- Closes the box that holds a mowing robot's control board, and must keep water out.
- Datum: the centre of the box's opening, which is 116 × 166 mm.
- Seal: a foam frame, 8 mm wide, round the opening. It is 6 mm thick and is squeezed to 4.
- Four M4 threads in the box's rim, at ±73 mm across the short side and ±50 along the long side. Each has a spacer, 8 mm across and 4 high, that limits the squeeze.
- Room: at most 170 × 190 mm, because cables rise beside the box.
- Vibration from tracks and rotor; damp air under an outer cover.
- Opened only for repair, with a hand tool.
- Needed: 150 a year.

A flat plate is enough, as the foam makes the seal and the spacers set its squeeze. What matters is that the plate stays flat between screws that are 100 and 146 mm apart. I take 3 mm aluminium 5052. It is 3.4 times as stiff as 2 mm sheet, so the foam bows it much less between the screws.

It measures 160 × 182 mm with 6 mm corners. The long sides reach 22 mm past the opening, to take the screws outside the foam. The short sides reach only 8 mm, just the foam's width. No screw pierces the sealed area, so the screws need no seals of their own.

The plate is laser-cut with four 4.5 mm holes and has no bends. It stays bare, since this alloy doesn't need paint under a cover.

The part in CadQuery (millimetres):

```python
"""Control lid. The origin is over the centre of the box's opening, on the lid's underside, 4 mm above the rim; x runs along the short side."""

import cadquery as cq

CLEAR = {4: 4.5, 5: 5.5, 6: 6.6, 8: 9, 10: 11, 12: 12.5, 16: 17}
BOX = (116, 166, 68)
RIM_T, RIM_W, RIM_EAR, BOX_SCREW_PITCH = 3, 8, 22, (146, 100)

hole = CLEAR[4]

lid = (
    cq.Workplane("XY")
    .box(BOX[0] + 2 * RIM_EAR, BOX[1] + 2 * RIM_W, RIM_T, centered=(True, True, False))
    .edges("|Z")
    .fillet(6)
    .faces(">Z")
    .workplane(origin=(0, 0, RIM_T))
    .rarray(*BOX_SCREW_PITCH, 2, 2)  # outside the gasket
    .hole(hole)
)

result = lid
```
